We want a small carrier for the wrist's serial number label, about 45 × 8 mm, on a welding robot. It sits on a flat side of the wrist housing, just below the tilt axis.
- Two blind M3 threads, 56 mm apart, 65 mm below the axis.
- The joint with the wrist's lower half runs 72 mm below the axis and must stay uncovered.
- The reducer on the same axis has a 58 mm radius and comes within 1.5 mm of the flat side.
- The forearm's face passes 8.5 mm in front as the wrist tilts.
- The label must be replaceable without touching the housing's paint. Spatter is possible.

Between the reducer's edge at 58 mm and the joint at 72 mm there is a band 14 mm high. I make the plate 11 mm high and centre it on the screws at 65 mm, which leaves 1.5 mm above and below. That fits the 8 mm label.

It is 70 mm long, so each hole has 7 mm to the end. Between the two button heads about 50 mm stays free for the label.

The forearm passes close by, so thin is good: 1 mm DC01, laser cut and painted. With the 1.65 mm screw heads it stands out 2.65 mm and keeps nearly 6 mm to the forearm. Steel of this thickness stays flat when an old label is scraped off. The 2 mm corner radii leave nothing sharp to catch a glove.

The part in OpenSCAD (millimetres):

```openscad
// Wrist plate. The origin is midway between the screws, 65 below the tilt axis; z = 0 lies on the housing's flat side, z runs out toward the forearm and y up toward the axis.

$fn = 96;

eps = 0.5;
CLEAR = 3.4;  // clearance hole of an M3 screw

WRIST_PLATE = [70, 11, 1];
WRIST_PLATE_SPAN = 56;
WRIST_PLATE_POINTS = [for (x = [-WRIST_PLATE_SPAN / 2, WRIST_PLATE_SPAN / 2]) [x, 0]];
corner = 2;

length = WRIST_PLATE[0];
width = WRIST_PLATE[1];
t = WRIST_PLATE[2];

module oblong(size, radius) {
    offset(r = radius)
        square([size[0] - 2 * radius, size[1] - 2 * radius], center = true);
}

// A flat piece of sheet on z = 0.
linear_extrude(height = t)
    difference() {
        oblong([length, width], corner);
        for (p = WRIST_PLATE_POINTS)
            translate(p)
                circle(d = CLEAR);
    }
```
